In a small robot arm, the seat of the elbow servo has to be joined to the fork that forms the rest of the forearm. Please design that joint piece; 3,000 a year, without a dedicated tool.

Origin on the elbow's axis, which is y; x runs along the forearm. The seat's flat underside is at z = −14.5 mm, with four M3 holes on a 14 mm circle round x = 21 mm, turned 45°. The seat ends at x = 39.5 mm. The fork's flat back stands at x = 46 mm, is 24 mm high (z = −12 to 12 mm) and 55.8 mm wide, and has four M3 holes at 0, 90, 180 and 270° on a 14 mm circle round z = 0. Screw heads are 2.4 mm high and lie on the seat's side of that joint.

If the hand is blocked, the elbow loads the piece with up to 1.58 N m about y, on a full battery. It must be light.

Two flat faces at right angles call for an angle with a single bend. I cut it by laser from 1.9 mm aluminium 5052-H32 and bend it on a brake, so it needs no die; then it is anodised.

The foot lies under the seat and the upright's outer face is at x = 46 mm. Its inner face is then at 44.1 mm, and the screw heads end at 41.7 mm, 2.2 mm short of the seat.

The moment bends the sheet across its thickness, which is the weak way, so width matters. I take 25 mm. The weakest section is the foot at its outer pair of screw holes: 1580/(18.6 × 1.9²/6) = 141 MPa. The alloy yields at about 160 MPa, so a blocked hand does not bend it for good.

Both ends are rounded about their hole patterns, with a 7.5 mm hole in the middle of each. The inner bend radius equals the sheet's thickness.

CAD program (CadQuery, mm):

```python
"""L bracket. In the elbow's coordinates: the foot lies under the servo bracket, the upright behind the forearm's web."""

import math
import cadquery as cq

M3_HOLE = 3.2
T = 1.9  # 2 mm sheet is stocked as 1.9
BEND_R = T  # the least radius that 5052 bears
CORNER_R = BEND_R + T
HORN_CIRCLE, PILOT_HOLE = 14, 7.5  # the standard horn pattern: four M3 round a centre hole
SERVO_OFFSET = 10.5
U_REACH = 53
AXIS_H = 14.5
FOREARM_L, L_W = 99, 25
L_FACE = FOREARM_L - U_REACH
PATTERN_X = 2 * SERVO_OFFSET  # the middle of the seat's four holes


def ring_of(radius, start=0, count=4, step=90, centre=(0, 0)):
    """Points at even steps on a circle."""
    turns = [math.radians(start + k * step) for k in range(count)]
    return [(centre[0] + radius * math.cos(a), centre[1] + radius * math.sin(a)) for a in turns]


def horn_holes(centre=(0, 0), start=0):
    return ring_of(HORN_CIRCLE / 2, start, centre=centre)


floor = -AXIS_H - T
bent_sheet = (
    cq.Workplane("XZ")
    .moveTo(0, floor)
    .lineTo(L_FACE - CORNER_R, floor)
    .tangentArcPoint((L_FACE, floor + CORNER_R), relative=False)
    .lineTo(L_FACE, L_W)
    .lineTo(L_FACE - T, L_W)
    .lineTo(L_FACE - T, floor + CORNER_R)
    .tangentArcPoint((L_FACE - CORNER_R, floor + T), relative=False)
    .lineTo(0, floor + T)
    .close()
    .extrude(L_W / 2, both=True)
)
foot = (
    cq.Workplane("XY")
    .moveTo(PATTERN_X, -L_W / 2)
    .lineTo(PATTERN_X + L_FACE, -L_W / 2)
    .lineTo(PATTERN_X + L_FACE, L_W / 2)
    .lineTo(PATTERN_X, L_W / 2)
    .threePointArc((PATTERN_X - L_W / 2, 0), (PATTERN_X, -L_W / 2))
    .close()
    .pushPoints([(PATTERN_X, 0)])
    .circle(PILOT_HOLE / 2)
    .pushPoints(horn_holes((PATTERN_X, 0), 45))
    .circle(M3_HOLE / 2)
    .extrude(L_W, both=True)
)
upright = (
    cq.Workplane("YZ")
    .moveTo(-L_W / 2, -L_W)
    .lineTo(L_W / 2, -L_W)
    .lineTo(L_W / 2, 0)
    .threePointArc((0, L_W / 2), (-L_W / 2, 0))
    .close()
    .pushPoints([(0, 0)])
    .circle(PILOT_HOLE / 2)
    .pushPoints(horn_holes())
    .circle(M3_HOLE / 2)
    .extrude(L_FACE)
)

result = bent_sheet.intersect(foot).intersect(upright)
```
